- Closes a flameproof cable entry: it squeezes the rubber sealing ring, anchors the cable and guides it out without a sharp edge.
- Datum: outer face of the entry's flange, which has two M12 threads 168 apart. The entry's bore is 104.
- A steel washer lies on the ring. Once squeezed, its outer face is 12 inside the datum with a blank fitted, and 17 inside with a cable.
- Cable: 66 to 70 diameter, and sometimes tugged sideways.
- A strap 20 wide presses the cable from one side. Its two M10 bolts are 148 apart, square to the line of the M12 bolts, and its feet can close to a plane 14 off the cable's axis.
- Load: 10 bar on the blanked bore, 8.5 kN outward.
- The next entry's axis is 310 away, in line with the M12 bolts.
- Wet, dusty mine air; 800 a year.

One piece has to be plunger, cable anchor and guide. That shape suits a casting, and 800 a year pay for a pattern. Ductile iron is chosen because a hard tug on the cable could crack grey iron. It is sand cast, parted along its axis, and machined where it seats.

- The spigot is 103 in diameter and 22 long. It leaves 10 mm between the flanges with a blank and 5 mm with a cable, so the bolts always press the ring.
- The pressure puts 4.2 kN on each bolt, 27 mm from the neck. The flange there is about 72 x 15: 42 MPa.
- The bore is 88 and narrows to a 70 saddle opposite the strap. A milled window 22 wide admits the strap, and ears 14 thick take its M10 threads. Where the window's floor cuts the saddle, a sharp edge of 66 degrees would touch the sheath of a 70 cable, so it is rounded to 2 mm. The window's walls meet the bore 5 mm off that sheath, and their edges, which the model leaves sharp, are filed round to 1 mm.
- The mouth flares to about 141, with a lip rounded to 4 mm for the cable's sheath. The M12 heads still pass it by 3 mm.

The model, in CadQuery:

```python
"""Bell mouth.

Z runs outward from the spigot's inner end, which lies on the washer: 12 inside the datum with a blank, 17 with a cable.
The M12 bolts lie along Y, and the strap (here the cable clamp) presses from +Y.
"""

from math import asin, atan2, cos, degrees, radians, sin, tan
import cadquery as cq

SEAL_D = 104
CABLE_D = 68
PLUNGER_D, SADDLE_D = SEAL_D - 1, CABLE_D + 2
OVAL_BOLT = 84
OVAL_EAR = 15
BELL_SPIGOT, BELL_FLANGE, BELL_NECK, BELL_L = 22, 12, 70, 124
BELL_D, BELL_BORE, BELL_MOUTH, BELL_LIP = 114, 88, 140, 8
BELL_DRAFT, BELL_FILLET, BELL_STOCK = 2, 3, 2
SPOT_FACE_D, SPOT_FACE = 24, 1.5
GRIP_Z, GRIP_Y, GRIP_BOLT, GRIP_WINDOW = 54, 14, 74, 22  # seat of the cable clamp
GRIP_W = 20
GRIP_EAR = 13
GRIP_ROUND = 2  # where the window's floor meets the saddle
CLEAR = {4: 4.5, 6: 6.6, 8: 9, 10: 11, 12: 13.5, 16: 17.5, 20: 21}
CHAMFER = 1
SIDES = (-1, 1)


def polar(r, angle):
    return r * cos(radians(angle)), r * sin(radians(angle))


OVAL_HOLES = [(0, s * OVAL_BOLT) for s in SIDES]


def oval_outline(d):
    lean = degrees(asin((d / 2 - OVAL_EAR) / OVAL_BOLT))
    (x0, y0), (x1, y1) = polar(d / 2, lean), polar(OVAL_EAR, lean)
    return (
        cq.Workplane("XY")
        .moveTo(x1, -OVAL_BOLT - y1)
        .lineTo(x0, -y0)
        .threePointArc((d / 2, 0), (x0, y0))
        .lineTo(x1, OVAL_BOLT + y1)
        .threePointArc((0, OVAL_BOLT + OVAL_EAR), (-x1, OVAL_BOLT + y1))
        .lineTo(-x0, y0)
        .threePointArc((-d / 2, 0), (-x0, -y0))
        .lineTo(-x1, -OVAL_BOLT - y1)
        .threePointArc((0, -OVAL_BOLT - OVAL_EAR), (x1, -OVAL_BOLT - y1))
        .close()
    )


BELL_SEAT, BELL_REACH, BELL_OVAL_D = BELL_SPIGOT + BELL_FLANGE, OVAL_BOLT + OVAL_EAR + 1, BELL_D + 3 * BELL_FILLET


def bell_wall():
    """Spigot, flange, neck and flared mouth, with a saddle in the bore opposite the cable clamp."""
    bore, neck, lip = BELL_BORE / 2, BELL_D / 2, BELL_L - 0.75 * BELL_LIP
    root = BELL_SEAT + SPOT_FACE + (BELL_REACH - neck) * tan(radians(BELL_DRAFT))
    flare = 2 * degrees(atan2(BELL_MOUTH / 2 - neck, lip - BELL_NECK))  # lean of the mouth at the rim
    dx, dy = polar(BELL_LIP / 2, -flare)
    rim_x, rim_y = BELL_MOUTH / 2 - dx, lip - dy
    (mid_x, mid_y), (end_x, end_y) = polar(BELL_LIP / 2, 75 - flare), polar(BELL_LIP / 2, 150 - flare)
    outline = (
        cq.Workplane("XY")
        .moveTo(bore, BELL_NECK)
        .lineTo(SADDLE_D / 2, GRIP_Z + GRIP_W / 4)
        .lineTo(SADDLE_D / 2, GRIP_Z - GRIP_W / 4)
        .lineTo(bore, 2 * GRIP_Z - BELL_NECK)
        .lineTo(bore, 0)
        .lineTo(PLUNGER_D / 2, 0)
        .lineTo(PLUNGER_D / 2, BELL_SPIGOT)
        .lineTo(BELL_REACH, BELL_SPIGOT)
        .lineTo(BELL_REACH, BELL_SEAT + SPOT_FACE)
        .lineTo(neck, root)
        .lineTo(neck, BELL_NECK)
        .tangentArcPoint((BELL_MOUTH / 2, lip), relative=False)
        .threePointArc((rim_x + mid_x, rim_y + mid_y), (rim_x + end_x, rim_y + end_y))
        .tangentArcPoint((bore, BELL_NECK), relative=False)
        .close()
    )
    return (
        cq.Sketch()
        .face(outline.val())
        .vertices(cq.selectors.NearestToPointSelector((neck, root, 0)))
        .fillet(BELL_FILLET)
        .reset()
        .vertices(cq.selectors.BoxSelector((0, 1, -1), (bore + 0.1, BELL_NECK + 1, 1)))
        .fillet(2 * BELL_FILLET)
        .reset()
    )


def bell_casting():
    """Parted on the XZ plane; the ears of the cable clamp stand in the cope."""
    body = cq.Workplane("YZ").placeSketch(bell_wall()).revolve(360, (0, 0, 0), (0, 1, 0))
    around_oval = (
        cq.Workplane("XY")
        .circle(2 * BELL_REACH)
        .extrude(2 * BELL_FLANGE)
        .cut(oval_outline(BELL_OVAL_D).extrude(2 * BELL_FLANGE))
        .translate((0, 0, BELL_SPIGOT))
    )
    root = (BELL_BORE + BELL_D) / 4 - BELL_FILLET
    ear_outline = (
        cq.Sketch()
        .rect(GRIP_WINDOW - CHAMFER, GRIP_BOLT + GRIP_EAR - root)
        .vertices()
        .fillet(BELL_FILLET + CHAMFER)
        .reset()
    )
    ear = (
        cq.Workplane("ZX")
        .center(GRIP_Z, (GRIP_BOLT + GRIP_EAR + root) / 2)
        .placeSketch(ear_outline)
        .extrude(GRIP_Y + BELL_STOCK, taper=BELL_DRAFT)
    )
    # the ears meet the neck in a closed loop of edges each
    return (
        body.cut(around_oval)
        .union(ear)
        .union(ear.mirror("YZ"))
        .edges()
        .filter(
            lambda e: BELL_D / 2 - BELL_FILLET < abs(e.Center().x) < BELL_D / 2 + 0.1
            and abs(e.Center().z - GRIP_Z) < GRIP_WINDOW / 2
        )
        .fillet(BELL_FILLET)
    )


part = bell_casting().faces("<Z").edges(cq.selectors.RadiusNthSelector(-1)).chamfer(CHAMFER)

# window for the cable clamp
window = cq.Workplane("XY").box(2 * BELL_D, BELL_D, GRIP_WINDOW, centered=(True, False, True))
part = part.cut(window.translate((0, GRIP_Y, GRIP_Z)))

# the window's floor meets the saddle in edges that touch the sheath: the saddle is taken out, rounded there and put back
# the edges of the window's walls, 5 off the sheath, are drawn sharp, and filed round to 1 on the part
block = (
    cq.Workplane("XY", origin=(0, 0, GRIP_Z - GRIP_WINDOW / 2))
    .circle((BELL_BORE + BELL_D) / 4)
    .extrude(GRIP_WINDOW)
)
saddle = (
    part.intersect(block)
    .edges()
    .filter(
        lambda e: abs(e.Center().y - GRIP_Y) < 0.1
        and abs(e.Center().x) < SADDLE_D / 2 + BELL_FILLET
    )
    .fillet(GRIP_ROUND)
)
part = part.cut(block).union(saddle)

# spot-faced holes of the flange, then the holes of the cable clamp
result = (
    part.copyWorkplane(cq.Workplane("XY", origin=(0, 0, BELL_SEAT + BELL_FILLET)))
    .pushPoints(OVAL_HOLES)
    .cboreHole(CLEAR[12], SPOT_FACE_D, BELL_FILLET)
    .copyWorkplane(cq.Workplane("XZ"))
    .pushPoints([(s * GRIP_BOLT, GRIP_Z) for s in SIDES])
    .hole(10)
)
```
